A servo motor's rotor needs somewhere to put balancing weight, in two planes. One of these parts goes on each end of the steel magnet drum, so 2,000 motors take 4,000 a year.

Your datum is the drum's end face. The shaft beside it has a 55.96 mm seat, 12 long at the shorter end, with a 0.8 mm radius where it meets the face. The face has four M5 threads, 11.5 deep, on an 84 circle at 90°. The magnets end at this face and reach out to radius 52.3; their field must not be drawn off. The finished rotor is slid through a 107 mm stator bore.

The rotor weighs 26.5 kg, turns at 2,000 rpm and must meet G2.5, which allows 160 g mm in each plane. It runs hot, above 100 °C. Weight has to be added on the balancing machine without cutting chips near the magnets.

Steel against the magnets' ends would draw off flux, so the ring is aluminium, turned from thick tube and then drilled and tapped in a jig.

Weight is added as set screws, which makes no chips; thread lock good for 150 °C keeps them from working out into the winding. Twelve M8 threads lie on the 84 circle, three between each pair of fixing holes, 22.5° apart. An M8 x 10 set screw weighs about 2.6 g; at 42 mm radius that corrects 110 g mm. Six on one side together correct about 440, and at least 390 can be had in any direction. With the 160 allowed to remain, a rotor may start with 550 g mm in each plane, as much as 26.5 kg lying 0.04 mm off its axis. A drum ground on the same centres as its journals lies within 0.01 mm of their axis, which makes 130 g mm in each plane. Each plane also bears eight pairs of opposite magnets, four pairs each way, with their centres of mass at radius 47. They must be sorted by weight so that no pair differs by more than 1 g; then they add at most 4 x 47 = 188 each way, or 270 together. That makes 400, which is below 550.

The ring is 10 thick, so such a screw sits wholly inside it, and an M5 x 20 screw reaches 10 mm into the drum. The outside is 102, which passes the stator's bore with 2.5 mm all round and leaves 5 mm of metal beyond the threads. The 56 H7 bore centres it on the shaft.

CAD program (build123d, mm):

```python
"""Balance ring."""

from math import cos, radians, sin
from build123d import *

CLEARANCE = {2.5: 2.9, 3: 3.4, 4: 4.5, 5: 5.5, 6: 6.6, 8: 9}
LEAD_IN = 0.5
BALANCE_D, BALANCE_BORE, BALANCE_T, BALANCE_CIRCLE, BALANCE_SCREW, BALANCE_ANGLES = 102, 56, 10, 84, (5, 20), (0, 90, 180, 270)
WEIGHT_THREAD, WEIGHT_ANGLES = 8, [angle + step * 22.5 for angle in BALANCE_ANGLES for step in (1, 2, 3)]


def polar(radius, angle):
    return radius * cos(radians(angle)), radius * sin(radians(angle))


def on_circle(diameter, angles):
    return [polar(diameter / 2, a) for a in angles]


def section(points):
    """Half section for a revolve: (radius, z), or (radius, z, corner radius)."""
    with BuildSketch() as half:
        Polygon(*[p[:2] for p in points], align=None)
        for r, z, *corner in points:
            if corner:
                fillet(half.vertices().sort_by_distance((r, z, 0))[0], corner[0])
    return Plane.XZ * half.sketch


def collar(outside, bore, length, inner=1.0):
    """A ring with all four edges chamfered."""
    r, b = outside / 2, bore / 2
    return [(b + inner, 0), (r - LEAD_IN, 0), (r, LEAD_IN), (r, length - LEAD_IN), (r - LEAD_IN, length), (b + inner, length), (b, length - inner), (b, inner)]


BALANCE_SPOTS = on_circle(BALANCE_CIRCLE, BALANCE_ANGLES)
BALANCE_PROFILE = collar(BALANCE_D, BALANCE_BORE, BALANCE_T)

with BuildPart() as ring:
    revolve(section(BALANCE_PROFILE), Axis.Z)
    with Locations(*BALANCE_SPOTS):
        Hole(CLEARANCE[BALANCE_SCREW[0]] / 2)
    with Locations(*on_circle(BALANCE_CIRCLE, WEIGHT_ANGLES)):
        Hole(WEIGHT_THREAD / 2)

result = ring.part
```
